The lid of a drone's six-sided frame also carries its batteries. 300 a year.

Datum: frame centre on the lid's underside; nose +y; mm.
- Arm blocks every 60° from +x: M5 threads at radius 130, 22 either side of each arm's line. Block crowns rise 3.1 through your plane, 23 wide, from radius 125; spars start at 120.
- M3 posts below: (±40, ±103), (±82, ±22).
- Between the arms, six webs join the frame's floor plate to the lid; outer faces 131 from the centre.
- Two packs, 1.95 kg each, together 153 x 195; 20 mm straps round both at y = ±55.
- Sockets 13 x 26 at (±100, 0), screws at y = ±18.
- Fuse 44 x 16 at (0, -108), standing through; screws at x = ±27.
- Switch hung below, screws (±24, 86), nothing proud under the packs.
- Cable terminals below at (±8, -50) must be reached from above.

Each arm can push or pull the lid with 1.2 kN in its plane. It lifts out through a 281 mm round hatch.

The lid works as a flat tie and strut between six arms, so it stays one flat sheet: 1.5 mm 6061-T6, laser-cut and anodised. Twelve 5.3 mm holes take the M5 screws, two per arm, 0.6 kN each.

Six arms pushing at once press the rim with about 9 N/mm. A plain disc of this sheet, held only at its edge, would buckle at about 5. The eight M3 posts, at 3.4 mm holes, hold the lid flat further in. Whether that is enough with the ports cut is still open: load the first frame with 1.2 kN of push from all six arms before it flies. Should the lid bow, 2 mm sheet buckles at 2.4 times the load.

Its outline has twelve sides with 6 mm corner radii and measures about 277 mm over the corners, so it passes the hatch. Six notches, 25 mm wide and starting at radius 119.5, clear the spars and block crowns.

Round ports save mass. Some cut the straight lines between opposite arms' screws, so the load goes round them. The narrowest web between two ports is 8.5 mm; two such webs alone would carry an arm's 1.2 kN at 47 MPa, and 6061-T6 yields at about 240. The 42 mm one at (0, -57) lies over the cable terminals, so the lugs can be screwed on with the lid in place.

Slots of 4 x 23 mm at the packs' edges take the straps. Sockets and fuse have cut-outs with 0.3 mm play a side. The switch hangs from two clinched standoffs in 4.2 mm holes, which lie flush under the packs.

The part in FreeCAD (millimetres):

```python
"""Battery deck. The frame's lid. It comes out through the hatch with sockets, fuse and switch on it."""

import math
import FreeCAD as App
import Part
from FreeCAD import Vector

ARM_ANGLES = (60, 0, 300, 240, 180, 120)
M3_CLEAR = 3.4
M5_CLEAR = 5.3
SPAR_FROM = 120
BLOCK_R = 130
FRAME_SCREW_Y = 22
FRAME_R = 136
TRAY_T = 1.5
WEB_R = 131
TRAY_PORTS, TRAY_NOTCH_W = [(0, 0, 50), (54, 0, 36), (0, 57, 42), (48, 46, 36), (54, 82, 20)], 25
COLUMNS = [(sx * x, sy * y) for x, y in ((40, 103), (82, 22)) for sx in (1, -1) for sy in (1, -1)]  # they keep floor plate and deck flat
CLINCH_D = 4.2
PACK_SIZE = (76, 195, 63)
PACK_GAP = 1
FUSE_SIZE, FUSE_AT, FUSE_SCREWS = (44, 16, 26), (0, -108), (-27, 27)  # its cover stands up through the deck, behind the packs
SWITCH_AT = (0, 86)
SWITCH_SCREWS = [(x, 0) for x in (-24, 24)]
STRAPS = (-55, 55)
STRAP_W = 20
OUTLET_X = 100
OUTLET_SIZE = (26, 13)
OUTLET_SCREWS = (-18, 18)


def polar(radius, angle, z=0, across=0):
    c, s = math.cos(math.radians(angle)), math.sin(math.radians(angle))
    return (radius * c - across * s, radius * s + across * c, z)


def mirrored(points):
    """The points in all four quarters."""
    return sorted({(sx * x, sy * y, *rest) for x, y, *rest in points for sx in (1, -1) for sy in (1, -1)})


def frame_screws():
    return [polar(BLOCK_R, angle, across=side * FRAME_SCREW_Y)[:2] for angle in ARM_ANGLES for side in (1, -1)]


def upright_edges(shape):
    return [e for e in shape.Edges if e.BoundBox.ZLength > TRAY_T / 2]


def hexagon(flat_r, rotation=0):
    """A hexagonal plate, flat_r from its centre to each flat."""
    corner_r = flat_r / math.cos(math.radians(30))
    points = [Vector(*polar(corner_r, rotation + 60 * i)) for i in range(6)]
    return Part.Face(Part.makePolygon(points + points[:1])).extrude(Vector(0, 0, TRAY_T))


def hole(x, y, d):
    return Part.makeCylinder(d / 2, TRAY_T + 2, Vector(x, y, -1))


def window(x, y, width, height, radius):
    """A cutter with rounded corners, centred on x, y."""
    box = Part.makeBox(width, height, TRAY_T + 2, Vector(x - width / 2, y - height / 2, -1))
    return box.makeFillet(radius, upright_edges(box))


def frame_plate(ports):
    """The outline that floor plate and battery deck share: a flat over each block and each web."""
    plate = hexagon(WEB_R).common(hexagon(FRAME_R, rotation=30)).removeSplitter()
    plate = plate.makeFillet(6, upright_edges(plate))
    holes = [hole(x, y, d) for x, y, d in mirrored(ports)]
    holes += [hole(x, y, M5_CLEAR) for x, y in frame_screws()]
    holes += [hole(x, y, M3_CLEAR) for x, y in COLUMNS]
    return plate.cut(holes)


PACKS_W = 2 * PACK_SIZE[0] + PACK_GAP


def deck_screws():
    """Those of the battery sockets, then of the fuse."""
    return [(side * OUTLET_X, y) for side in (1, -1) for y in OUTLET_SCREWS] + [(FUSE_AT[0] + x, FUSE_AT[1]) for x in FUSE_SCREWS]


def switch_posts():
    return [(SWITCH_AT[0] + x, SWITCH_AT[1] + y) for x, y in SWITCH_SCREWS]


outline = frame_plate(TRAY_PORTS)

notch = window(FRAME_R, 0, 2 * (FRAME_R - SPAR_FROM + 0.5), TRAY_NOTCH_W, 4)
cutters = [notch.rotated(Vector(0, 0, 0), Vector(0, 0, 1), angle) for angle in ARM_ANGLES]  # over the spars' crowns
cutters += [window(side * (PACKS_W / 2 + 1), y, 4, STRAP_W + 3, 1.5) for side in (1, -1) for y in STRAPS]
cutters += [window(side * OUTLET_X, 0, OUTLET_SIZE[1] + 0.6, OUTLET_SIZE[0] + 0.6, 2) for side in (1, -1)]
cutters.append(window(*FUSE_AT, FUSE_SIZE[0] + 0.6, FUSE_SIZE[1] + 0.6, 3))
cutters += [hole(x, y, M3_CLEAR) for x, y in deck_screws()]
cutters += [hole(x, y, CLINCH_D) for x, y in switch_posts()]
deck = outline.cut(cutters)

result = deck
Part.show(result)
```
